Design the guard round one rotor of an indoor quadcopter, which also holds the motor. Datum: rotor axis at the lower rim, +x toward the craft's middle; mm.

- A 50.8 propeller turns inside, its tips about 5 up.
- The motor hangs from a face at z 21.6: four M2 on a 9 circle at 45 degrees to x, a pilot 5.6 × 0.6 with a flat 2.45 from the axis on the −x side, and a shaft end 1.8 proud with a 3.0 clip.
- Its leads leave toward +x in a sleeve 4.4 × 1.5, crossing the wall at z 15.2.
- Plates 1.5 thick lie flush with z 0 and z 22 on the +x side, their edges hollowed to radius 28 round the guard, with M2 screws at radius 30.3, at 0 and ±60 degrees.
- A USB plug, 10.6 wide and 8.5 high, passes 32 from the axis at 47.5 degrees either side of x, centred at z 12.
- A 1.3 hex key for the camera's pivot crosses the wall at 71 degrees either side of x, at z 11, on a line 13 from the axis.

Thrust is 1.8 N upward; bumps put 30 N on the outer rims. It is the part people see, so it should catch the eye. 16,000 a year.

A thin ring with spokes, windows and lugs, 16,000 times a year, is a moulding. PC-ABS is tough and takes chrome.

The bore is 26.35 mm in radius at the tips, leaving 0.95 mm. Five forked spokes carry a domed hub, with 3.0 mm of plastic under each motor screw head. Recesses in the hub take the pilot and the shaft end.

Three lugs stand against each plate, with 1.65 mm pilot holes for the screws. Windows lighten the wall. The two on the +x side are at least 11 mm high, to let the USB plug dip into them, and a 5 × 3 mm slot in the pillar between them passes the leads. Windows and lugs open along x, so two slides form them.

No plate braces the outer side, so an off-centre bead thickens the lower band there to 2 mm. I still estimate that the blades rub at about 21 N. I accept that in a 30 N bump, and it must be tested.

The model, in CadQuery:

```python
"""Duct."""

from math import atan2, cos, degrees, hypot, radians, sin, tan
import cadquery as cq

M2_CLEAR = 2.2
M2_PILOT = 1.65
DUCT_H, RIM_R, WAIST_R = 22.0, 27.8, 27.35
BORE_R, THROAT_R, MOUTH_R, THROAT_Z = 26.35, 26.15, 26.6, 19.5
BEAD_SHIFT, BEAD = 0.6, [(28.0, 1.5), (27.6, 5.0), (27.05, 15.8), (26.9, 19.0)]  # an off-centre ring thickens the lower band where no plate braces it
SEAM_W, SEAM = 0.2, [(27.65, 5.4), (27.45, 10.0), (27.45, 16.2)]  # radius and height of the line where the mould's slides meet
WINDOW_Z, WINDOW_H, WINDOW_CORNER = 5.4, 10.0, 1.8
PILLAR_HALF, WINDOW_END = 5.3, 72  # half width of the narrow pillars; angle at which the wide ones begin
INNER_WINDOW_H, INNER_WINDOW_END = 11.0, 76  # these pass a 10.6 x 8.5 Micro-USB plug, and the hex key for the camera's pivot
NOTCH_H, NOTCH_END = 13.3, 44  # the raised window
LEAD_SLOT, LEAD_SLOT_Z = (5.0, 3.0, 0.8), 15.2  # width, height and corner of the lead sleeve's way through the inner pillar
LUG_CIRCLE, LUG_R, LUG_T, LUG_ANGLES, LUG_BLEND = 30.3, 2.1, 3.8, (-60, 0, 60), 30
SPOKES, SPOKE_ROUND, VALLEY_R = 5, 0.55, 2.6
SPOKE_OUTER = [(8.0, 3.0), (15.0, 4.8), (26.3, 4.0)]  # along and across a pair of spokes
SPOKE_INNER = [(11.4, 1.95), (15.0, 3.1), (26.5, 2.3)]
FORK_ROOT, SCOOP_START, SCOOP_SLOPE = 10.3, 7.0, 32
DOME = [(0, 25.8), (6, 25.3), (29, 21.4)]  # radius and height of the spokes' top
HUB_R, HUB_Z, SPOKE_END_Z = 8.0, 21.6, 19.2
MOTOR_PCD, SEAT_D, SEAT_Z = 9.0, 3.9, 24.6  # 11xx motor face: four M2 on a 9 circle
RELIEF_D, RELIEF_H, PILOT_PLAY = 4.4, 2.1, 0.1  # room for the shaft's end and clip, and for the motor's pilot
DRAFT, LEAST_DRAFT = 1.0, 0.6
PLATE_T = 1.5
PILOT_D, PILOT_H, PILOT_FLAT = 5.6, 0.6, 2.45  # centres the motor in the hub; the flat lies opposite the leads and turns them toward their slot


def polar(radius, angle):
    return radius * cos(radians(angle)), radius * sin(radians(angle))


def flipped(points):
    return [(x, -y) for x, y in reversed(points)]


MOTOR_HOLES = [polar(MOTOR_PCD / 2, 45 + 90 * k) for k in range(4)]


def pilot_recess(play=0.0):
    radius, flat = (PILOT_D + play) / 2, PILOT_FLAT + play / 2
    half = (radius**2 - flat**2) ** 0.5
    return (
        cq.Workplane("XY", origin=(0, 0, HUB_Z))
        .moveTo(-flat, -half)
        .threePointArc((radius, 0), (-flat, half))
        .close()
        .extrude(PILOT_H + play)
    )


DUCT_BORE = [(MOUTH_R, 0.5), (BORE_R, WINDOW_Z - 0.5), (THROAT_R, THROAT_Z), (BORE_R - 0.1, DUCT_H - 0.7)]


def duct_wall():
    """The waisted ring with its rounded rims, the bead of its lower band and the seams."""
    bead = (
        cq.Workplane("XZ")
        .polyline([(BEAD[0][0] - 0.05, 0.6), *BEAD, (0, BEAD[-1][1]), (0, 0.05), (BEAD[0][0] - 0.6, 0.05)])
        .radiusArc((BEAD[0][0] - 0.05, 0.6), -0.6)
        .close()
        .revolve(360, (0, 0, 0), (0, 1, 0))
        .translate((-BEAD_SHIFT, 0, 0))
        .cut(cq.Workplane("XY").circle(MOUTH_R + 0.4).extrude(DUCT_H))
    )
    ring = (
        cq.Workplane("XZ")
        .polyline(DUCT_BORE)
        .threePointArc((27.0, DUCT_H), (RIM_R - 0.05, DUCT_H - 0.7))
        .lineTo(RIM_R, DUCT_H - PLATE_T)
        .lineTo(WAIST_R, WINDOW_Z + WINDOW_H + 0.4)
        .lineTo(WAIST_R, WINDOW_Z - 0.4)
        .lineTo(RIM_R, PLATE_T)
        .lineTo(RIM_R - 0.05, 0.5)
        .threePointArc((27.2, 0), DUCT_BORE[0])
        .close()
        .revolve(360, (0, 0, 0), (0, 1, 0))
    )
    seams = (
        cq.Workplane("YZ")
        .polyline([*SEAM, (MOUTH_R, SEAM[-1][1]), (MOUTH_R, SEAM[0][1])])
        .close()
        .extrude(SEAM_W / 2, both=True)
    )
    return bead.union(ring).union(seams).union(seams.mirror("XZ"))


def duct_window(height, end):
    """A window from the narrow pillar to the angle end; it opens toward +x, the way its slide draws."""
    middle = (12 + end) / 2
    sections = []
    for depth in (20, 31):
        grow = (depth - 24) * tan(radians(DRAFT))
        near = (PILLAR_HALF - 2 * grow - depth * sin(radians(middle))) / cos(radians(middle))
        far = depth * tan(radians(end - middle))
        section = cq.Sketch().rect(far - near, height + 2 * grow).vertices().fillet(WINDOW_CORNER)
        sections.append(section.moved(cq.Location((near + far) / 2, WINDOW_Z + height / 2, depth)))
    plane = cq.Plane(origin=(0, 0, 0), xDir=(*polar(1, middle + 90), 0), normal=(*polar(1, middle), 0))
    return cq.Workplane(plane).placeSketch(*sections).loft(ruled=True)


def lead_slot():
    width, height, corner = LEAD_SLOT
    return (
        cq.Workplane("YZ", origin=(THROAT_R - 1, 0, LEAD_SLOT_Z))
        .placeSketch(cq.Sketch().rect(width, height).vertices().fillet(corner))
        .extrude(3, taper=-DRAFT)
    )


def lug_gap():
    """The room between the upper and the lower lugs, drafted along x."""
    low, high, rise = PLATE_T + LUG_T, DUCT_H - PLATE_T - LUG_T, 35 * tan(radians(LEAST_DRAFT))
    return (
        cq.Workplane("XZ")
        .polyline([(-1, low + rise / 4), (34, low - rise * 3 / 4), (34, high + rise * 3 / 4), (-1, high - rise / 4)])
        .close()
        .extrude(50, both=True)
    )


def duct_lugs():
    """Three lugs against the inside of each plate, blended into the ring."""
    outline = cq.Workplane("XY", origin=(0, 0, PLATE_T)).moveTo(*polar(RIM_R - 0.03, LUG_ANGLES[0] - LUG_BLEND))
    for angle in LUG_ANGLES:
        x, y = polar(LUG_CIRCLE, angle)
        eyes = [(x + dx, y + dy) for dx, dy in (polar(LUG_R, angle + way * 33) for way in (-1, 1))]
        outline = (
            outline.lineTo(*eyes[0])
            .threePointArc(polar(LUG_CIRCLE + LUG_R, angle), eyes[1])
            .lineTo(*polar(RIM_R - 0.03, angle + LUG_BLEND))
        )
    return (
        outline.close()
        .extrude(DUCT_H - 2 * PLATE_T)
        .cut(cq.Workplane("XY").circle(MOUTH_R + 0.2).extrude(DUCT_H))
        .cut(lug_gap())
    )


def spoke_openings():
    """The gap between two pairs of spokes, and the slot within a pair."""
    step, reach = 360 / SPOKES, MOUTH_R
    (u0, v0), kink, end = SPOKE_OUTER
    slope = (kink[1] - v0) / (kink[0] - u0)
    apex = (v0 - slope * u0) / (tan(radians(step / 2)) - slope)
    side = [kink, polar(reach, degrees(atan2(end[1], end[0])))]
    other = [polar(hypot(x, y), step - degrees(atan2(y, x))) for x, y in side]
    outline = (
        cq.Workplane("XY")
        .polyline([side[1], side[0], (apex, apex * tan(radians(step / 2))), *other])
        .threePointArc(polar(reach, step / 2), side[1])
        .close()
    )
    gap = cq.Face.makeFromWires(outline.val())
    gap = gap.fillet2D(VALLEY_R, sorted(gap.Vertices(), key=lambda v: v.Center().Length)[:1])
    gap = gap.fillet2D(1.2, sorted(gap.Vertices(), key=lambda v: v.Center().Length)[-2:])
    root = SPOKE_INNER[0]
    outline = (
        cq.Workplane("XY")
        .polyline([*SPOKE_INNER, *flipped(SPOKE_INNER)])
        .threePointArc((FORK_ROOT, 0), root)
        .close()
    )
    slot = cq.Face.makeFromWires(outline.val())
    slot = slot.fillet2D(0.9, sorted(slot.Vertices(), key=lambda v: v.Center().x)[-2:])
    return gap.outerWire(), slot.outerWire()


def duct_spider():
    """The domed hub and its five forked spokes."""
    edge = DOME[-1][0]
    drop = DOME[0][1] - DOME[1][1]
    spider = (
        cq.Workplane("XZ")
        .polyline([*DOME[1:], (edge, SPOKE_END_Z), (HUB_R, HUB_Z), (0, HUB_Z), DOME[0]])
        .radiusArc(DOME[1], (DOME[1][0] ** 2 + drop**2) / (2 * drop))
        .close()
        .revolve(360, (0, 0, 0), (0, 1, 0))
    )
    turns = [k * 360 / SPOKES for k in range(SPOKES)]
    depth = 8
    for opening in spoke_openings():
        narrowed = opening.offset2D(-depth * tan(radians(LEAST_DRAFT)), "intersection")[0]
        tool = cq.Solid.makeLoft([
            opening.moved(cq.Location((0, 0, DOME[0][1]))),
            narrowed.moved(cq.Location((0, 0, DOME[0][1] - depth))),
        ])
        spider = spider.cut(cq.Compound.makeCompound(
            [tool.moved(cq.Location((0, 0, 0), (0, 0, 1), turn)) for turn in turns]
        ))
    top = max(spider.faces().vals(), key=lambda f: f.Area() if f.BoundingBox().zmax > SEAT_Z else 0)
    spider = spider.newObject([e for w in top.innerWires() for e in w.Edges()]).fillet(SPOKE_ROUND)
    spider = spider.intersect(cq.Workplane("XY").circle(MOUTH_R + 0.3).extrude(30, both=True))
    # a scoop runs down into each fork
    start = cq.Plane(cq.Location((SCOOP_START, 0, DOME[1][1] - 0.2), (0, 1, 0), 90 + SCOOP_SLOPE))
    scoop = (
        cq.Workplane(start)
        .workplane(offset=-1)
        .polyline([(-0.9, 1.6), (-3, 1.9), (-3, -1.9), (-0.9, -1.6)])
        .threePointArc((0, 0), (-0.9, 1.6))
        .close()
        .extrude(6.4)
    )
    for turn in turns:
        spider = spider.cut(scoop.rotate((0, 0, 0), (0, 0, 1), turn))
    return spider


def make_duct():
    inner, outer, notch = duct_window(INNER_WINDOW_H, INNER_WINDOW_END), duct_window(WINDOW_H, WINDOW_END), duct_window(NOTCH_H, NOTCH_END)
    windows = [
        inner,
        inner.mirror("XZ"),
        outer.mirror("YZ"),
        outer.rotate((0, 0, 0), (0, 0, 1), 180),
        notch.mirror("XZ"),
        lead_slot(),
    ]
    duct = duct_wall().union(duct_lugs())
    for opening in windows:
        duct = duct.cut(opening)
    duct = duct.union(duct_spider())

    lug_holes = (
        cq.Workplane("XY")
        .pushPoints([polar(LUG_CIRCLE, a) for a in LUG_ANGLES])
        .circle(M2_PILOT / 2)
        .extrude(DUCT_H)
    )
    motor_holes = (
        cq.Workplane("XY", origin=(0, 0, SEAT_Z))
        .pushPoints(MOTOR_HOLES)
        .circle(M2_CLEAR / 2)
        .extrude(-4)
    )
    duct = duct.cut(lug_holes).cut(motor_holes)
    for x, y in MOTOR_HOLES:
        duct = duct.cut(cq.Solid.makeCone(SEAT_D / 2, SEAT_D / 2 + 0.1, 2, cq.Vector(x, y, SEAT_Z)))
    relief = cq.Solid.makeCone(RELIEF_D / 2, RELIEF_D / 2 - 0.2, RELIEF_H, cq.Vector(0, 0, HUB_Z))
    return duct.cut(relief).cut(pilot_recess(PILOT_PLAY))


result = make_duct()
```
